Two of these rails run left to right under the worktop of a tightening bench, one at the front and one at the rear. Places are measured from the left end.

- Fits between two upright posts 960 mm apart, each 45 mm wide.
- Each post holds a captive M8 bolt, centred on the rail's end and standing 16.5 mm out of the post.
- The worktop lies on top and is held by M8 screws at 30, 330, 630 and 930 mm.
- A 45 mm cross bar butts against the inner side at 154 mm. Its M8 button-head bolt has its 14 mm head captive inside this rail, and must be tightened with a 5 mm key once everything is in place.
- Carries up to 600 N spread along its length, with less than 1 mm of sag.
- One part must serve front and rear.
- 40 a year, indoors.

Captive bolt heads and movable worktop nuts both ask for slots, so I use standard 45 x 45 mm aluminium profile with 8 mm slots, sawn to 960 mm. It needs no welding or paint.

With 600 N spread along it and its ends free to turn, it sags 5 x 600 x 960³ / (384 x 69,000 x 143,000) = 0.7 mm.

The profile's core is already the right size for M8, so each end is only tapped, 22 mm deep. The posts' bolts enter 16.5 mm.

The cross bar's bolt head ends up hidden inside the slot. A 6.5 mm hole at 154 mm lets the 5 mm key through to it. The hole goes right through the rail, so the same part works at the front and at the rear. A jig places it.

CAD program (CadQuery, mm):

```python
"""Bearer rail. It is drawn along z, with its left end at z = 0; y points to the rear."""

import cadquery as cq

CORE = {2.5: 2.05, 3: 2.5, 4: 3.3, 5: 4.2, 6: 5, 8: 6.8, 10: 8.5, 12: 10.2}
P = 45
SLOT, LIP, CAVITY = 8.2, 3.5, 20  # inside of the profile
SLOT_DEPTH, WEB, PROFILE_R = 14, 2, 3  # inside of the profile
ACCESS, END_TAP = 6.5, 22  # key hole, and depth of the M8 end threads
WIDTH = 1050
LONG = WIDTH - 2 * P
COLUMN_X = -326


def profile(length):
    half, floor = P / 2, P / 2 - SLOT_DEPTH
    knee = CAVITY / 2 + WEB
    slot = [(SLOT / 2, half), (SLOT / 2, half - LIP), (CAVITY / 2, half - LIP), (CAVITY / 2, knee), (floor - WEB, floor)]
    body = cq.Workplane("XY").rect(P, P).extrude(length).edges("|Z").fillet(PROFILE_R)
    groove = cq.Workplane("XY").polyline(slot + [(-x, y) for x, y in slot[::-1]]).close().extrude(length)
    for angle in (0, 90, 180, 270):
        body = body.cut(groove.rotate((0, 0, 0), (0, 0, 1), angle))
    corners = (
        cq.Workplane("XY")
        .rarray(half + knee - WEB, half + knee - WEB, 2, 2)
        .rect(half - knee - WEB, half - knee - WEB)
        .extrude(length)
        .edges("|Z")
        .fillet(1)
    )
    core = cq.Workplane("XY").circle(CORE[8] / 2).extrude(length)
    return body.cut(corners).cut(core)


key_hole = (
    cq.Workplane("XZ", origin=(0, 0, LONG / 2 + COLUMN_X))
    .circle(ACCESS / 2)
    .extrude(P / 2, both=True)
)

result = (
    profile(LONG)
    .faces("<Z").workplane(origin=(0, 0, 0)).hole(8, END_TAP)
    .faces(">Z").workplane(origin=(0, 0, 0)).hole(8, END_TAP)
    .cut(key_hole)
)
```
